The turret turns on a welding robot's base and carries its shoulder. Datum: waist axis and turret underside; x forward, y left, z up, in mm.

- Waist reducer, from below: 176 pilot, eight M10 on 200.
- On the same axis: bearing, 90 outside, from z 54; seal, 72 outside, from z 66; a 55 tube passes through the seal and ends at z 76. Above it, the harness's rubber seal sits in a 60 bore in the deck.
- Waist motor: 110 pilot, four M8 on 145, face at z 84, 99 from the axis, 135° round from forward towards left.
- Shoulder axis: x 155, z 278. Reducer from the right, seated at y −2: 160 pilot, sixteen M8 on 175. Motor from the left at y 52, same face as the waist motor.
- Cable brackets at z 84: M6 at (−13, −60), (−13, −126), (32, 120), (32, 138).
- Stop posts, in pads 32 across: radius 205 behind the waist, pad from z −2 to 28, travel ±170°; radius 157 on the lower arm, pad from y −16 to 14, −90° to 155°.
- Zero pins, 6 mm, with both axes at zero: upright from the base at x −172, y 0; along y from the lower arm at x 138, z 402.
- Grease: an M6 inlet and an M6 vent for each gear room.

Peaks: 1,100 N m waist, 1,500 N m shoulder. 1,000 yearly.

Two gear rooms, two motor seats and a tall shoulder have to be one stiff piece that the waist can swing quickly. A cored sand casting in A356-T6 does this at 1,000 a year.

The mould parts on the plane through the waist axis, with 1.5° of draft to each side. One core from below forms the waist's gear room and lightening pockets, but leaves a rib behind the front stop lug. A second core forms the shoulder room.

Seats that must share an axis are bored from one side. The 176, 90 and 72 mm seats are cut from below. The shoulder's 160 mm seat and its motor's 110 mm pilot are both cut from the right.

The upright is a disc of 118 mm radius whose flanks run down to the drum, with a hood round the motor. A nose in front meets the waist's post. Lugs behind and under the shoulder meet the arm's post.

The model, in build123d:

```python
"""Turret. Z counts from the base's underside, 172 below the turret's own; J1 is the waist, J2 the shoulder."""

import math
from collections import namedtuple
from functools import cache
from build123d import *

SHOULDER_X, SHOULDER_Z = 155, 450
LIMITS = {"J1": (-170, 170), "J2": (-90, 155), "J3": (-85, 150), "J4": (-200, 200), "J5": (-150, 150), "J6": (-455, 455)}
DRAFT, STOCK, LEAD = 1.5, 3, 0.5
PITCH = {3: 0.5, 4: 0.7, 5: 0.8, 6: 1, 8: 1.25, 10: 1.5, 12: 1, 34: 1.5, 55: 1}  # fine from M12 on
Servo = namedtuple("Servo", "flange plate pilot pcd screw shaft shaft_length key stator brake encoder_d encoder socket")
LARGE_SERVO = Servo(130, 12, 110, 145, 8, 22, 55, 6, 80, 36, 80, 32, 23)
Bolts = namedtuple("Bolts", "pcd count size start", defaults=[0])
Cycloid = namedtuple("Cycloid", "carrier pilot flange flange_from flange_to length bore case_bolts carrier_bolts seal")
J1_REDUCER = Cycloid(130, 176, 222, 29, 47, 68, 58, Bolts(200, 8, 10, 22.5), Bolts(96, 9, 10), 75)  # RV-50C class
J2_REDUCER = Cycloid(128, 160, 189, 26, 42, 74, 36, Bolts(175, 16, 8, 11.25), Bolts(100, 12, 10), 70)  # RV-80N class
B6814 = (70, 90, 10)
J1_SEAL = (55, 72, 8)
Spur = namedtuple("Spur", "module teeth start end")
J1_WHEEL_TEETH, J1_PINION_TEETH = Spur(1.5, 102, 0, 16), Spur(1.5, 30, 0, 18)
STOP_PAD_D = 32
STOP_MARGIN = 1  # degrees from an axis's limit to the pad
J1_LUG_HALF, J1_LUG_TIP, J2_LUG_TOP, J2_LUG_TIP = 15, 226, SHOULDER_Z - 22, -15
J2_STOP_R = 157
ZERO_PIN = 6
J1_ZERO_X = -172
J2_ZERO_XZ = (-17, 124)
DRUM_R = 160
J1_Z = 125
TURRET_UNDER, TURRET_DECK, TURRET_LIP_R = J1_Z + J1_REDUCER.flange_to, 264, 172
J1_MOTOR_ANGLE, J1_MOTOR_Z, GEAR_ROOM_TOP = 135, 256, 226
SHOULDER_R, SHOULDER_THICK, HOOD_R, HOOD_WALL, CROWN_LUG = 118, 28, 108, 12, 40
J2_Y, J2_MOTOR_Y = -44, 52
LOWER_HUB_R = 112
FORE = (1, 0, 0)
LEFT = (0, 1, 0)
RIGHT = (0, -1, 0)
UP = (0, 0, 1)
DOWN = (0, 0, -1)


def on(at, way, spin=0):
    """A frame at a point, with its Z along way."""
    across = LEFT if abs(Vector(way).X) > 0.99 else FORE
    return Plane(at, x_dir=across, z_dir=way).location * Rot(0, 0, spin)


def spot(frame, *point):
    return tuple((frame * Pos(*point)).position)


def heading(frame, way=UP):
    return tuple(Vector(spot(frame, *way)) - frame.position)


def polar(radius, angle):
    return radius * math.cos(math.radians(angle)), radius * math.sin(math.radians(angle))


def circle_of(bolts, z=0, frame=Location()):
    return [spot(frame, *polar(bolts.pcd / 2, bolts.start + 360 * k / bolts.count), z) for k in range(bolts.count)]


def corners_of(width, height):
    return [(-width / 2, -height / 2), (width / 2, -height / 2), (width / 2, height / 2), (-width / 2, height / 2)]


def shifted(points, u, v=0):
    return [(x + u, y + v) for x, y in points]


def rounded_corners(width, height, radius, u=0, v=0):
    return [(*p, radius) for p in shifted(corners_of(width, height), u, v)]


def motor_bolts(servo):
    return Bolts(servo.pcd, 4, servo.screw, 45)


def centres(first, second):
    return first.module * (first.teeth + second.teeth) / 2


J1_MOTOR_XY = polar(centres(J1_WHEEL_TEETH, J1_PINION_TEETH), J1_MOTOR_ANGLE)
J1_MOTOR = on((*J1_MOTOR_XY, J1_MOTOR_Z), DOWN, 45)
J2_CASE = on((SHOULDER_X, J2_Y, SHOULDER_Z), LEFT)
J2_MOTOR = on((SHOULDER_X, J2_MOTOR_Y, SHOULDER_Z), RIGHT)
SHELF_SEAT, LEAD_SEAT = on((2, -109, J1_MOTOR_Z), UP, 180), on((42, 138, J1_MOTOR_Z), UP, 180)
SHELF_SCREWS, LEAD_SCREWS = [(15, -49), (15, 17)], [(10, 18), (10, 0)]


def rounded(corners):
    """Each corner (u, v, radius) as its arc's start, middle and end; a sharp corner is one point."""
    arcs = []
    for k, corner in enumerate(corners):
        here = Vector(corner[:2])
        if len(corner) < 3 or not corner[2]:
            arcs.append([here])
            continue
        back, ahead = ((Vector(corners[(k + step) % len(corners)][:2]) - here).normalized() for step in (-1, 1))
        half = math.acos(back.dot(ahead)) / 2
        run, sag = corner[2] / math.tan(half), corner[2] / math.sin(half) - corner[2]
        arcs.append([here + back * run, here + (back + ahead).normalized() * sag, here + ahead * run])
    return arcs


def outline(plane, corners):
    """A sketch of a polygon with rounded corners."""
    arcs = rounded(corners)
    with BuildSketch(plane) as sketch:
        with BuildLine():
            for arc, following in zip(arcs, arcs[1:] + arcs[:1]):
                if len(arc) == 3:
                    ThreePointArc(*arc)
                if (following[0] - arc[-1]).length > 1e-6:
                    Line(arc[-1], following[0])
        make_face()
    return sketch.sketch


def wrapped(plane, wheels):
    """A sketch of a band laid anticlockwise round circles (u, v, radius); it passes inside those with a negative radius."""
    normals = []
    for (u, v, r), (u2, v2, r2) in zip(wheels, wheels[1:] + wheels[:1]):
        normals.append(math.degrees(math.atan2(v2 - v, u2 - u) - math.acos((r - r2) / math.hypot(u2 - u, v2 - v))))
    arcs = []
    for k, (u, v, r) in enumerate(wheels):
        sweep = (normals[k] - normals[k - 1]) % 360 - (360 if r < 0 else 0)
        arcs.append([Vector(u, v) + Vector(polar(r, normals[k - 1] + sweep * part)) for part in (0, 0.5, 1)])
    with BuildSketch(plane) as sketch:
        with BuildLine():
            for wheel, arc, following in zip(wheels, arcs, arcs[1:] + arcs[:1]):
                if wheel[2]:
                    ThreePointArc(*arc)
                Line(arc[-1], following[0])
        make_face()
    return sketch.sketch


def side_plane(y):
    return Plane.XZ.offset(-y)


def spin(corners, frame=Location(), mode=Mode.ADD):
    """Revolves corners (radius, z) about the frame's Z."""
    revolve(outline(Plane(frame * Plane.XZ.location), corners), Axis(frame.position, heading(frame)), mode=mode)


def slab(sketch, way, depth, edge=0):
    """A drafted extrusion from the parting, with its far edge rounded."""
    with BuildPart() as part:
        plane = Plane(sketch.faces()[0].center(), z_dir=way)
        face = sketch.faces()[0]
        extrude(face if face.normal_at().dot(plane.z_dir) > 0 else -face, depth, taper=DRAFT)
        if edge:
            fillet(part.faces().sort_by(Axis((0, 0, 0), way))[-1].edges(), edge)
    return part.part


def boss(at, way, d, height, edge=3, mode=Mode.ADD):
    """A round drafted pad whose top lies at a point."""
    spin([(0, -height), (d / 2 + height / 20, -height), (d / 2, 0, edge), (0, 0)], on(at, way), mode)


def blend(part, radius):
    """Rounds the inside corners of a casting as far as it is built."""
    solid, normals = part.part.solid(), {}
    for face in solid.faces():
        for edge in face.edges():
            normals.setdefault(edge, []).append(face.normal_at(edge @ 0.5))
    corners = [edge for edge, pair in normals.items() if pair[0].get_angle(pair[-1]) > 15 and solid.is_inside(edge @ 0.5 + (pair[0] - pair[-1]).normalized() / 5)]
    add(solid.fillet(radius, corners), mode=Mode.REPLACE)


def ridged(plane, low, high, half, length):
    """A prism between low and high along the plane's X, whose ends fall away from the parting by the draft."""
    fall = half * math.tan(math.radians(DRAFT))
    with BuildPart() as part:
        extrude(outline(plane, [(low, 0), (low + fall, -half), (high - fall, -half), (high, 0), (high - fall, half), (low + fall, half)]), length, both=True)
    return part.part


def stop_lug(axis, angle, side, corners):
    """A sketch on the parting. Its corners run out along the radius on which the post stands, at an angle from the upright, and back from the pad."""
    (out_z, out_x), (back_z, back_x) = polar(1, angle), polar(1, angle + 90 * side)
    return outline(side_plane(0), [(axis[0] + out * out_x + (back + STOP_PAD_D / 2) * back_x, axis[1] + out * out_z + (back + STOP_PAD_D / 2) * back_z, r) for out, back, r in corners])


Cut = namedtuple("Cut", "kind name way spots d depth more", defaults=[0])


def faced(name, way, at, d, height=12):
    """An open machined face."""
    return Cut("face", name, way, [tuple(Vector(at) + Vector(way) * height)], d, height)


def recess(name, way, floors, d, height):
    """Round clearances and spot faces, given by their floors."""
    return Cut("recess", name, way, [tuple(Vector(at) + Vector(way) * height) for at in floors], d, height)


def seat(name, way, mouth, d, depth, lead=LEAD):
    """An H7 bore with a lead-in."""
    return Cut("seat", name, way, [mouth], d, depth, lead)


def pocket(name, way, sketch, height):
    """sketch gives the pocket's floor."""
    return Cut("pocket", name, way, [], 0, height, sketch)


def reamed(name, way, mouths, d, depth):
    return Cut("ream", name, way, mouths, d, depth, 0.3)


def tapped(name, way, mouths, size, depth, drill_depth=0):
    return Cut("tap", name, way, mouths, size, depth, drill_depth or depth + 3 * PITCH[size])


def cutter(cut):
    """What a cut takes away."""
    if cut.kind == "pocket":
        return [Solid.extrude(face, Vector(cut.way) * cut.depth) for face in cut.more().faces()]
    if cut.kind == "notch":
        inner, outer = map(Vector, cut.spots)
        with BuildSketch(Plane((inner + outer) / 2, x_dir=outer - inner, z_dir=cut.way)) as slot:
            SlotCenterToCenter((outer - inner).length, cut.d)
        return [Solid.extrude(slot.sketch.face(), Vector(cut.way) * -cut.depth)]
    r, hollow = cut.d / 2, cut.more / 2 * (cut.kind in ("spigot", "groove"))
    if hollow:
        wall = [(r, 0), (r, -cut.depth)]
    elif cut.kind == "tap":
        core = r - PITCH[cut.d] / 2
        wall = [(r, 0), (r, -cut.depth), (core, -cut.depth), (core, -cut.more)]
    else:
        wall = [(r + cut.more, 0), (r, -cut.more), (r, -cut.depth)][not cut.more:]
    if cut.kind == "ream":
        wall += [(r - 0.1, -cut.depth), (r - 0.1, -cut.depth - 1)]
    point = r * math.tan(math.radians(20)) * (cut.kind == "ream")
    with BuildPart() as tool:
        spin([(hollow, 0), *wall, (hollow, wall[-1][1] - point)])
    return [tool.part.solid().moved(on(at, cut.way)) for at in cut.spots]


def machine(cuts):
    for cut in cuts:
        add(cutter(cut), mode=Mode.SUBTRACT)


def motor_pilot(name, motor, servo, wall):
    """Bored from the reducer's side, in line with its seat; the motor's side has only the lead-in."""
    return [seat(name, RIGHT, spot(motor, 0, 0, wall), servo.pilot, wall, 0), seat(f"{name} mouth", LEFT, spot(motor), servo.pilot + 0.4, 0.8)]


J2_FACE = J2_Y + J2_REDUCER.flange_to
TURRET_PORTS = [((SHOULDER_X + side * 73, J2_MOTOR_Y, SHOULDER_Z), LEFT) for side in (1, -1)] + [((*p, J1_MOTOR_Z), UP) for p in ((24, -70), (22, -48))]
TURRET_CUTS = [
    faced("Underside", DOWN, (0, 0, TURRET_UNDER), 400),
    seat("J1 reducer seat", DOWN, (0, 0, TURRET_UNDER), J1_REDUCER.pilot, 23, 1),
    recess("Gear room", DOWN, [(0, 0, GEAR_ROOM_TOP)], 110, 6),
    seat("Centre gear bearing", DOWN, (0, 0, GEAR_ROOM_TOP), B6814[1], B6814[2]),
    recess("Bearing relief", DOWN, [(0, 0, GEAR_ROOM_TOP + 11)], 83, 1),
    seat("Tube seal", DOWN, (0, 0, GEAR_ROOM_TOP + 11), J1_SEAL[1], J1_SEAL[2] + 1),
    recess("Tube hole", DOWN, [(0, 0, TURRET_DECK + 1)], 60, 20),
    pocket("J1 motor face", UP, lambda: outline(Plane(on(spot(J1_MOTOR), UP, J1_MOTOR_ANGLE)), rounded_corners(LARGE_SERVO.flange + 33, LARGE_SERVO.flange + 3, 11, 15)), 12),
    pocket("Shelf seat", UP, lambda: outline(Plane.XY.offset(J1_MOTOR_Z), rounded_corners(88, 164, 11, -8, -111)), 12),
    pocket("Lead bracket seat", UP, lambda: outline(Plane.XY.offset(J1_MOTOR_Z), rounded_corners(48, 76, 11, 26, 142)), 12),
    seat("J1 motor pilot", UP, spot(J1_MOTOR), LARGE_SERVO.pilot, 5),
    recess("Pinion hole", UP, [(*J1_MOTOR_XY, GEAR_ROOM_TOP - 10)], 54, 35),
    recess("J2 face", RIGHT, [(SHOULDER_X, J2_FACE, SHOULDER_Z)], 236, 6),
    seat("J2 reducer seat", RIGHT, (SHOULDER_X, J2_FACE, SHOULDER_Z), J2_REDUCER.pilot, 33, 1),
    recess("J2 motor face", LEFT, [spot(J2_MOTOR)], 176, 6),
    *motor_pilot("J2 motor pilot", J2_MOTOR, LARGE_SERVO, 25),
    tapped("J1 case bolts", DOWN, circle_of(J1_REDUCER.case_bolts, TURRET_UNDER), 10, 20),
    tapped("J1 motor screws", UP, circle_of(motor_bolts(LARGE_SERVO), 0, J1_MOTOR), 8, 16),
    tapped("J2 case bolts", RIGHT, circle_of(J2_REDUCER.case_bolts, J2_REDUCER.flange_to, J2_CASE), 8, 17),
    tapped("J2 motor screws", LEFT, circle_of(motor_bolts(LARGE_SERVO), 0, J2_MOTOR), 8, 15, 17),
    tapped("Bracket screws", UP, [spot(SHELF_SEAT, *p) for p in SHELF_SCREWS] + [spot(LEAD_SEAT, *p) for p in LEAD_SCREWS], 6, 11),
    reamed("J1 zero", DOWN, [(J1_ZERO_X, 0, TURRET_UNDER)], ZERO_PIN, 21),
    reamed("J2 zero", RIGHT, [(SHOULDER_X + J2_ZERO_XZ[0], 0, SHOULDER_Z + J2_ZERO_XZ[1])], ZERO_PIN, CROWN_LUG + 1),
    *[tapped("Grease way", way, [at], 6, 8, depth) for (at, way), depth in zip(TURRET_PORTS, (23, 23, 35, 35))],
]


def upright_outline(y, radius, toe, floor):
    """The shoulder disc and its flanks down to the drum."""
    return wrapped(side_plane(y), [(SHOULDER_X, SHOULDER_Z, radius), (SHOULDER_X - radius + 10, floor + 10, 10), (toe - 10, floor + 10, 10)])


@cache
def turret_body():
    with BuildPart() as hood:
        loft([upright_outline(20, HOOD_R, 142, 236), upright_outline(110, HOOD_R - 4, 104, 238)])
        extrude(outline(Plane.YZ, [(0, 220), (104, 220), (104, 280, 40), (62, 400, 120), (76, 570), (0, 570)]), 400, both=True, mode=Mode.INTERSECT)
    with BuildPart() as niche:  # for the J2 motor
        loft([upright_outline(J2_MOTOR_Y + STOCK, HOOD_R - HOOD_WALL - 4, 126, 268), upright_outline(112, HOOD_R - HOOD_WALL - 2, 128, 266)])
        fillet(niche.faces().sort_by(Axis.Y)[0].edges(), 4)
    with BuildPart() as haunch:  # where the upright's flat side runs into the deck
        add(slab(upright_outline(0, SHOULDER_R, 150, 236), RIGHT, 22))
        extrude(outline(Plane.YZ, [(0, 320), (-1.5, TURRET_DECK, 18), (-24, TURRET_DECK - 2), (-24, 250), (0, 250)]), 400, both=True, mode=Mode.INTERSECT)
    with BuildPart() as heel:  # its left corner is cut back, to leave a spindle's way down to the J1 motor's face
        flank, thick = SHOULDER_X - SHOULDER_R, SHOULDER_THICK - 2
        corners = [(flank + 12, SHOULDER_Z), (flank + 3, SHOULDER_Z), (flank - 1, J2_LUG_TOP, 10), (J2_LUG_TIP, J2_LUG_TOP, 4), (J2_LUG_TIP, J2_LUG_TOP - 24, 10), (flank + 12, J2_LUG_TOP - 80)]
        add(slab(outline(side_plane(0), corners), LEFT, thick, 3))
        extrude(outline(Plane.XY, [(J2_LUG_TIP - 5, 0), (J2_LUG_TIP + thick, thick + 5), (J2_LUG_TIP - 5, thick + 5)]), SHOULDER_Z, UP, mode=Mode.SUBTRACT)
    with BuildPart() as part:
        # Drum with its lip and the swelling under the J1 motor
        extrude(wrapped(Plane.XY.offset(TURRET_UNDER - 8), [(0, 0, DRUM_R), (*J1_MOTOR_XY, 86)]), 110)
        spin([(0, TURRET_UNDER - 8), (TURRET_LIP_R, TURRET_UNDER - 8), (TURRET_LIP_R, TURRET_UNDER + 12, 5), (DRUM_R - 4, TURRET_UNDER + 26), (0, TURRET_UNDER + 26)])
        add(ridged(Plane.ZY, TURRET_UNDER - 5.5, TURRET_DECK, 200, 200), mode=Mode.INTERSECT)
        blend(part, 8)
        fillet([edge for edge in part.edges() if edge.bounding_box().min.Z > TURRET_DECK - 8 and abs(edge.center().Y) > 1], 6)
        add(slab(upright_outline(0, SHOULDER_R, 150, 236), LEFT, SHOULDER_THICK, 7))
        add(haunch.part)
        boss((SHOULDER_X, J2_FACE - STOCK, SHOULDER_Z), RIGHT, 2 * LOWER_HUB_R, 6, 1)
        add(hood.part)
        add(niche.part, mode=Mode.SUBTRACT)
        # Stop lugs of J1, in front, and J2, behind and under the shoulder
        nose = outline(side_plane(0), [(150, 178), (J1_LUG_TIP, 188, 6), (J1_LUG_TIP, 218, 10), (150, TURRET_DECK - 8)])
        add([slab(nose, way, J1_LUG_HALF, 3) for way in (LEFT, RIGHT)])
        add(heel.part)
        chin = [(J2_STOP_R - 30, 0, 0), (J2_STOP_R + 14, 0, 5), (J2_STOP_R + 8, 62, 0), (J2_STOP_R - 30, 62, 0)]
        add(slab(stop_lug((SHOULDER_X, SHOULDER_Z), LIMITS["J2"][1] + STOP_MARGIN, 1, chin), LEFT, SHOULDER_THICK - 9, 3))
        # Tab for J1's zero pin
        tab = outline(side_plane(0), [(-152, TURRET_UNDER - 4), (J1_ZERO_X - 10, TURRET_UNDER - 4, 3), (J1_ZERO_X - 10, TURRET_UNDER + 19, 4), (-152, TURRET_UNDER + 19)])
        add([slab(tab, way, 11, 2) for way in (LEFT, RIGHT)])
        # Rib on the hood's brow
        brow = polar(HOOD_R - 2, 41)
        boss((SHOULDER_X + brow[0], 64, SHOULDER_Z + brow[1]), LEFT, 16, 44, 4)
        # Lug on the crown, for J2's zero pin
        add(slab(outline(side_plane(0), [(SHOULDER_X - 52, SHOULDER_Z + 95), (SHOULDER_X + 22, SHOULDER_Z + 95), (SHOULDER_X + 6, SHOULDER_Z + 134, 8), (SHOULDER_X - 40, SHOULDER_Z + 134, 8)]), LEFT, CROWN_LUG, 4))
    return part.part


def turret_gear_room():
    """Cored from below: reducer, gears, and a lightening pocket round them"""
    with BuildPart() as part:
        under = TURRET_UNDER - 10
        spin([(0, under), (85, under), (85, GEAR_ROOM_TOP + 1, 5), (57, GEAR_ROOM_TOP + 1), (53, GEAR_ROOM_TOP - STOCK), (33, GEAR_ROOM_TOP - STOCK, 3), (26, TURRET_DECK + 2), (0, TURRET_DECK + 2)])
        extrude(wrapped(Plane.XY.offset(197), [(0, 0, 44), (*J1_MOTOR_XY, 29)]), 26)
        for start, end in ((J1_MOTOR_ANGLE + 28, 353), (7, J1_MOTOR_ANGLE - 28)):  # a rib stays behind the stop lug
            section = outline(Plane(Rot(0, 0, start) * Plane.XZ.location), [(114, under), (148, under), (148, 244, 8), (114, 244, 8)])
            revolve(section, Axis.Z, end - start)
    return part.part


@cache
def turret_casting():
    with BuildPart() as part:
        add(turret_body())
        add(turret_gear_room(), mode=Mode.SUBTRACT)
        add(turret_shoulder_room(), mode=Mode.SUBTRACT)
    return part.part


def turret_shoulder_room():
    with BuildPart() as part:
        spin([(0, -8), (77, -8), (76, 28, 4), (52, 28, 3), (52, J2_MOTOR_Y + 6), (0, J2_MOTOR_Y + 6)], on((SHOULDER_X, 0, SHOULDER_Z), LEFT))
    return part.part


with BuildPart() as part:
    add(turret_casting())
    machine(TURRET_CUTS)

result = part.part
```
